Load ports read a box's type by feeling which holes in its base are closed. This part closes one hole.

- Hole: 10 mm across and 8.8 mm long, straight through a polycarbonate boss 16 mm across.
- The port's feeler pushes upward on the closed face, which must lie 1.2 mm below the boss's lower end.
- The upper end of the hole opens onto a flat plate, with free space above.

Factory staff change the code by hand, from below, so it must go in and come out many times without harming the boss. It also has to stay in through washing and shaking at −20 to 60 °C. Two go in each box, so 60,000 a year.

A hard plug would need slits to snap through a plain hole, and its barbs would wear the boss at each change. Polyurethane elastomer (TPU) gives way all round instead and spares the boss. It is injection moulded, and its bead strips out of the steel.

The head is 20 across and 1.2 thick, which puts the closed face at the right level. Its shoulder bears on the boss, so the feeler's push does not reach the bead. The width is for the fingers. A head of 14 would seal as well, but it would end 1 mm inside the edge of the 16 mm boss and lie flat on it, so nobody could get behind it to pull the plug out. At 20 the rim stands out 2 mm all round. The boss holds it 5.8 mm below the underside of the 3 mm plate, so fingertips can hook it and peel the plug out.

The shank fills the 10 mm hole and is 9.0 long, 0.2 more than the hole. Above it a bead 11 across snaps over the plate, and a taper down to 9.2 leads it in. The shank is hollow with a wall of about 1.5, so the bead can squeeze inward by 0.5 a side. The floor stays closed and 1.5 thick. The hollow is thus a cup, open at the top, that holds about 0.4 ml of wash water, so drying after a wash must go on until it is empty.

The part in FreeCAD (millimetres):

```python
"""Info plug. Closes an info pad hole; its bead snaps over the base plate."""

import FreeCAD as App
import Part
from FreeCAD import Vector

FIT = 0.2
BASE_Z = 9
BASE_T = 3
INFO_D = 10
PAD_Z = 2
PLUG_HEAD = 1.2


r, h = INFO_D / 2, BASE_Z + BASE_T - PAD_Z - PLUG_HEAD + FIT
# the head's rim stands out 2 past the boss, for fingertips to hook
section = [(0, -PLUG_HEAD), (r + 5, -PLUG_HEAD), (r + 5, 0), (r, 0), (r, h), (r + 0.5, h), (r - 0.4, h + 2), (r - 1.3, h + 2), (r - 1.5, 0.3), (0, 0.3)]
profile = Part.Face(Part.makePolygon([Vector(x, 0, z) for x, z in section + section[:1]]))

result = profile.revolve(Vector(0, 0, 0), Vector(0, 0, 1), 360)
Part.show(result)
```
